- Parks a lifter's hand control and its mains plug within reach of the person pushing.
- It stands on a steel box tube, 40 mm wide on top, which slopes 18° down towards the operator. 167 mm of it lie between the mast's fixing plate and the centre of the handle bar.
- Hand control: 66 × 125 × 42 mm, 0.22 kg, held by a 60 N magnet on a steel plate of 48 × 118 mm, which is welded to this part. It should face the operator.
- Plug, BS 1363: earth pin 4 × 8 mm, 22.7 mm long; two pins 6.35 × 4 mm, 17.7 mm long, 22.2 mm below it and 11.1 mm to each side.
- Loads: pulling the control off, and knocks.
- 600 a year.

Sheet folded once gives two faces, one for each item, and the tube closes them into a triangle that knocks can't bend easily. It is 2.5 mm S235, 56 mm wide, with legs of 72 and 56 mm at a right angle. Standing on both free edges, the long leg rises at 38° to the tube. With the tube's own slope it faces the operator at 56° from level.

The long leg carries the magnet's plate and is 8 mm wider than it, which leaves a ledge for the weld.

The short leg, on the mast's side, has three slots for the plug's pins. They are 1 mm larger than the pins each way, of which two coats of powder take about 0.16 mm. The laser may cut a slot 0.1 mm narrow and a pin may be 0.13 mm over its 6.35 mm, together 0.23 mm, so at least 0.6 mm of play is left. Slots only 0.3 mm larger would keep 0.14 mm after coating, which is 0.09 mm too little, and some plugs wouldn't go in. The plug's weight keeps it in, as the short leg lies only 34° from level. The pins point into the triangle, where the lower two stay about 1.5 mm clear of the tube with the plug slid down as far as its slots allow.

The laser cuts outline and slots together, so one fold finishes the piece before welding.

CAD program (CadQuery, mm):

```python
"""Pendant holder. Its long leg carries the pendant's plate; the mains plug is parked in the short one.
Drawn with the long leg level, its free end towards the operator at -Y; the origin is the fold's outer corner before rounding, midway across."""

import cadquery as cq

SHEET = 2.5
HOLDER_W = 56
HOLDER_LEGS = (72, 56)
PLUG_PINS = [(0, 11.1, 4, 8), (-11.1, -11.1, 6.35, 4), (11.1, -11.1, 6.35, 4)]  # BS 1363

HOLDER_SECTION = [
    (-HOLDER_LEGS[0], 0),
    (0, 0),
    (0, -HOLDER_LEGS[1]),
    (-SHEET, -HOLDER_LEGS[1]),
    (-SHEET, -SHEET),
    (-HOLDER_LEGS[0], -SHEET),
]
PARKING = (0, 0, -HOLDER_LEGS[1] / 2 - 1)

# The inside radius of the fold is one thickness
holder = (
    cq.Workplane("YZ")
    .polyline(HOLDER_SECTION)
    .close()
    .extrude(HOLDER_W / 2, both=True)
    .edges("|X and >Y and >Z")
    .fillet(2 * SHEET)
    .edges(cq.selectors.NearestToPointSelector((0, -SHEET, -SHEET)))
    .fillet(SHEET)
)

for x, y, w, h in PLUG_PINS:
    pin = (
        cq.Workplane("XZ", origin=PARKING)
        .moveTo(x, y)
        .rect(w + 1, h + 1)  # room for the powder, and for the laser's and the pins' tolerances
        .extrude(SHEET)
    )
    holder = holder.cut(pin)

result = holder
```
